Before a transformer's high-voltage coil is cast in resin, its copper sections must stand clear of the mould's ends. Four spacers under the lowest section and four over the highest do this, and they stay in the casting.

- Datum: the mould's floor, which becomes the coil's end face.
- The nearest section begins 42.5 mm from it.
- The section is 31 mm thick radially, from radius 178 to 209 mm.
- Casting resin must flow round the spacer on all sides and leave no void; the coil works at 10 kV.
- Four spacers carry about 210 kg of copper while the resin sets.
- In service each lies in line with a support block that presses the coil with up to 4 kN.
- The casting goes from −25 °C when idle to class F winding temperature, and must not crack at the spacer.
- Eight in each of three coils: 24 a unit, 7200 a year.

Anything left in the casting has to swell and shrink with it, or a crack could start at the boundary. The spacer is therefore precast from the coil's own epoxy.

It is a plain block, 42.5 mm high to fill the distance from mould to section. Radially it measures 25 mm against the section's 31, so 3 mm stays open on each side for resin to rise past it. Along the winding it is 30 mm. It has no holes or pockets where air could stay.

Its footprint is 25 × 30 = 750 mm². While the resin sets, the copper presses with 210 × 9.81 / (4 × 750) = 0.7 MPa. In service a block's 4 kN would add at most 4,000 / 750 = 5.3 MPa, and the cast resin round the spacer takes part of that. Both are small for epoxy in compression.

CAD program (CadQuery, mm):

```python
"""End spacer. The origin is the block's middle, so the mould's floor is at z = -height / 2; x is radial, y runs along the winding."""

import cadquery as cq

COIL_H = 835
SECTION_H, SECTION_GAP, TAP_GAP = 170, 20, 30  # four sections in series
TAPPED_Z = TAP_GAP / 2 + SECTION_H / 2  # the sections' middles
END_SECTION_Z = TAPPED_Z + SECTION_H + SECTION_GAP
WINDING_SPACER_L, WINDING_SPACER_W = 25, 30  # on the blocks' lines
END_WALL = (COIL_H - SECTION_H) / 2 - END_SECTION_Z
height = END_WALL

result = cq.Workplane("XY").box(WINDING_SPACER_L, WINDING_SPACER_W, height)
```
